Inside the root of a drone's outer wing, a 20 mm square tube holds the wing fore and aft, and its pull, up to about 2.2 kN along the span, has to reach a 10 mm thick metal tongue ahead of it. From the tongue's rear face the tube's middle lies 305 mm aft, with its underside 4 mm above the chord line at the wing joint; the tube lies level, while the wing rises outboard by 2.3 degrees. Two ribs bound the space, with faces 7 and 188 mm outboard of the wing joint, and cables run above the chord line. Just under the tube's level, lightening holes take about 130 mm of the inner rib's length between the tongue and the tube's rear, and 145 mm of the outer one's. The space is dry but damp at times, and 120 pieces a year are needed.

A pull that must move sideways by 305 mm is best carried as shear in a flat sheet, which needs no fittings. I use 4 mm birch plywood, cut by laser and bonded on all four sides.

The panel is 315 mm from front to back and 181 along the span. Its front edge butts on the tongue. Its rear 20 mm lie under the whole width of the tube: 2.2 kN over 20 x 181 mm is 0.6 MPa in the glue. At the tongue the 4 mm edge sees 3 MPa. The sides leave 0.1 mm to each rib for glue. They hold the panel against turning: 2.2 kN x 305 / 181 is 3.7 kN fore and aft on each rib. Beside the outer rib's lightening holes 170 mm of glue remain, so the 4 mm edge sees 5.4 MPa there, the most of any side, and still less than the plywood bears. Lying under the tube, the panel also stays clear of the cables.

Two 90 mm holes lighten it. Across a hole 91 mm of width remain, so the shear there is 2,200 / (91 x 4) = 6 MPa. From front to back through both holes 135 mm remain for the 3.7 kN, and the shear is 3,700 / (135 x 4) = 6.9 MPa, against about 9 for the plywood.

CAD program (FreeCAD, mm):

```python
"""Drag panel. Takes the drag spar's pull to the tongue, in shear.
x runs aft from the aircraft's nose, with the tongue's rear face at 1895; y is 0 midway between the ribs, and z is 0 at the panel's underside."""

import FreeCAD as App
import Part
from FreeCAD import Vector

BOND = 0.15  # glue line
OUTER_START = 4
MAIN_SPAR = (1890, 12, 50, 100, 5.5)  # x, height over the chord, wide, high, flange
REAR_SPAR = (2200, 14, 40, 60, 2)  # a plain tube
RIB_T = 4
PLATE_T = 3
OUTER_RIB_Y = (190, 380, 565, 750, 925, 1080, 1215, 1355, 1525, 1700, 1865, 2030)
TONGUE_T = 10
DRAG_SPAR = (20, 20, 1.5)

DRAG_PANEL = (OUTER_START + PLATE_T + 0.1, OUTER_RIB_Y[0] - RIB_T / 2 - 0.1)

half = (DRAG_PANEL[1] - DRAG_PANEL[0]) / 2
x0 = MAIN_SPAR[0] + TONGUE_T / 2 + BOND / 2
x1 = REAR_SPAR[0] + DRAG_SPAR[0] / 2

panel = Part.makeBox(x1 - x0, 2 * half, RIB_T, Vector(x0, -half, 0))
for x, y in [(1975, 0), (2110, 0)]:
    panel = panel.cut(Part.makeCylinder(90 / 2, RIB_T + 2, Vector(x, y, -1)))

result = panel
Part.show(result)
```
